At each end of a rail carriage this part meets chips first, pushes them off the rail and keeps a 3.5 mm rubber wiper in its seat. It lies on a plastic end piece 81 mm wide that spans heights of 9.7 to 58 mm above the rail's seat, and is held by two M4 screws 34 mm either side of the centre at 39.5 mm height. An M6 grease nipple with a 7 mm hexagon passes through on the centre line at 44 mm. It must never touch the rail, whose head is 37 mm wide and 34.2 mm high with two ball grooves and a waist in each flank; coolant mist is constant, and 40,000 are wanted each year.

Hot chips and coolant rule out plastic and bare steel, so this is 1 mm stainless sheet. At this number it is pierced and blanked in a press tool, then tumbled to take off the burr.

- **Rail opening:** it follows the rail's grooves and waist with a 0.8 mm gap, close enough to stop larger chips and wide enough not to rub.
- **Outline:** 77 mm wide and 41.8 mm high, inside the end piece's face, with 1.5 mm corner radii for the punch.
- **Screw holes:** 4.5 mm, with 2.2 mm of sheet to the edge, more than the 1.5 thicknesses that piercing needs.
- **Port hole:** 10 mm, which clears the nipple's hexagon at 8.1 mm across its corners.

The part in OpenSCAD (millimetres):

```openscad
// Front plate.

$fn = 96;

BALL_D = 8;  // graded a few microns over for preload; drawn at size
ROW_Y = 18.5;
ROW_Z = [17.5, 28];
CONTACT_ANGLE = 45;  // O arrangement
GROOVE_R = 4.15;  // 0.52 x ball: about 64 kN dynamic and 110 kN static on the steel rail (ISO 14728)
GROOVE_SHIFT = (GROOVE_R - BALL_D / 2) * sin(CONTACT_ANGLE);
RAIL_GROOVES = [
    [ROW_Y + GROOVE_SHIFT, ROW_Z[0] + GROOVE_SHIFT],
    [ROW_Y + GROOVE_SHIFT, ROW_Z[1] - GROOVE_SHIFT]
];
RAIL_H = 34.2;
RAIL_CHAMFER = 1.5;
WAIST_Y = 12.5;
SCREW_HOLE = 4.5;
SCREW_Y = 34;
SCREW_Z = 39.5;
SCREWS = [[-SCREW_Y, SCREW_Z], [SCREW_Y, SCREW_Z]];
PORT_Z = 44;
FRONT_T = 1;
FRONT_Y = 38.5;
FRONT_Z = [10.2, 52];
FRONT_GAP = 0.8;
FRONT_HOLE = 10;
FRONT_R = 1.5;
FRONT_TOE = 2;
eps = 0.01;

// A rectangle between two places across and two heights.
module band(ys, zs) {
    translate([ys[0], zs[0]])
        square([ys[1] - ys[0], zs[1] - zs[0]]);
}

// What is cut from both flanks of a rail: two ball grooves and the waist between them.
module rail_waist() {
    y = RAIL_GROOVES[0][0];
    low = RAIL_GROOVES[0][1];
    high = RAIL_GROOVES[1][1];
    root = y - GROOVE_R;
    slope = root - WAIST_Y;
    for (side = [0, 1])
        mirror([side, 0]) {
            hull()
                for (groove = RAIL_GROOVES)
                    translate(groove)
                        circle(r = GROOVE_R);
            polygon([
                [y, high], [root, high], [WAIST_Y, high - slope],
                [WAIST_Y, low + slope], [root, low], [y, low]
            ]);
        }
}

// The part of the steel rail that stands in the carriage, with a gap all round.
module rail_outline(gap) {
    offset(r = gap)
        difference() {
            hull() {
                band([-ROW_Y, ROW_Y], [0, RAIL_H - RAIL_CHAMFER]);
                band([-ROW_Y + RAIL_CHAMFER, ROW_Y - RAIL_CHAMFER], [0, RAIL_H]);
            }
            rail_waist();
        }
}

// Chamfers at the two toes, where the rail opening meets the lower edge.
module toe_chamfers() {
    inner = ROW_Y + FRONT_GAP - eps;
    outer = ROW_Y + FRONT_GAP + FRONT_TOE + eps;
    bottom = FRONT_Z[0] - eps;
    top = FRONT_Z[0] + FRONT_TOE + eps;
    polygon([[-outer, bottom], [outer, bottom], [inner, top], [-inner, top]]);
}

linear_extrude(height = FRONT_T)
    difference() {
        offset(r = FRONT_R)
            offset(delta = -FRONT_R)
                band([-FRONT_Y, FRONT_Y], FRONT_Z);
        rail_outline(FRONT_GAP);
        toe_chamfers();
        for (screw = SCREWS)
            translate(screw)
                circle(d = SCREW_HOLE);
        translate([0, PORT_Z])
            circle(d = FRONT_HOLE);
    }
```
